Closes one end of a tipping litter hopper and carries it on its pivot. 120 a year.

(Forward, up) in mm from the pivot's axis:
- The hopper's floor is 1.5 mm sheet. It runs from (−77, −54) to (47, −54), then climbs forward at 37 degrees for 215.
- A 40 mm square tube lies under that ramp, its middle 173 up the slope.
- Pivot boss: 26 diameter.
- The floor's end is 6 from the housing's side wall, and may come up to 2.5 nearer.
- The hopper tips 93 degrees, front down. The housing's rear panel comes within 103 of the axis, and its foot is folded forward under the hopper as far as (−47, −66).

Load: 30 kg of litter shared by two ends, and half of the actuator's 3,000 N, so about 1.65 kN at each pivot. Wet sand and salt.

This plate has to be thin, since only 6 mm separate the floor from the housing and 2.5 of them may be lost. At 3 mm it leaves 3, so it never rubs. On the 26 mm boss, 1,650 N over 26 × 3 mm is 21 MPa, so S235 is strong enough.

The outline follows the floor and ramp, and reaches below the ramp to take in the square tube's end. The tube can then be welded to it, and the load goes from tube to pivot without bending the thin floor.

When the hopper tips, the rear lower corner swings up past the rear panel. It lies 94 mm from the axis, so it clears the panel by 9. Fully tipped, the edge along the ramp stops about 4.5 short of the panel's foot. The top is rounded just behind the pivot and runs straight to the ramp's tip. It is a plain laser cut, with 0.3 mm of play round the boss.

CAD program (CadQuery, mm):

```python
"""Hopper end. y runs forward and z up; the pivot's axis, the brief's datum, lies at y = 105, z = 90."""

import math
import cadquery as cq

WALL_T = 3
BOSS_D = 26
HOPPER_PIVOT = (105, 90)
HOPPER_REAR = (28, 36)
HOPPER_FOLD = (152, 36)
RAMP_ANGLE = 37
RAMP_LENGTH = 215
HOPPER_BEAM = 40
BEAM_RUN = 173


def on_ramp(run, above=0):
    """A place on the hopper's ramp, measured from its fold."""
    c, s = math.cos(math.radians(RAMP_ANGLE)), math.sin(math.radians(RAMP_ANGLE))
    return HOPPER_FOLD[0] + run * c - above * s, HOPPER_FOLD[1] + run * s + above * c


under = -HOPPER_BEAM - 3
# corners are (y, z, radius)
corners = [
    (*HOPPER_REAR, 3),
    (*HOPPER_FOLD, 3),
    (*on_ramp(70), 20),
    (*on_ramp(BEAM_RUN - HOPPER_BEAM / 2, under), 10),
    (*on_ramp(BEAM_RUN + HOPPER_BEAM / 2 + 4, under), 6),
    (*on_ramp(RAMP_LENGTH + 4, 6), 3),
    (75, 125, 30),
    (HOPPER_REAR[0], 80, 20),
]

end = (
    cq.Workplane("YZ")
    .workplane(offset=-WALL_T / 2)
    .polyline([(y, z) for y, z, _ in corners])
    .close()
    .extrude(WALL_T)
)
for y, z, radius in corners:
    end = end.edges(cq.selectors.NearestToPointSelector((0, y, z))).fillet(radius)

pivot_hole = (
    cq.Workplane("YZ")
    .center(*HOPPER_PIVOT)
    .circle((BOSS_D + 0.3) / 2)
    .extrude(WALL_T, both=True)
)

result = end.cut(pivot_hole)
```
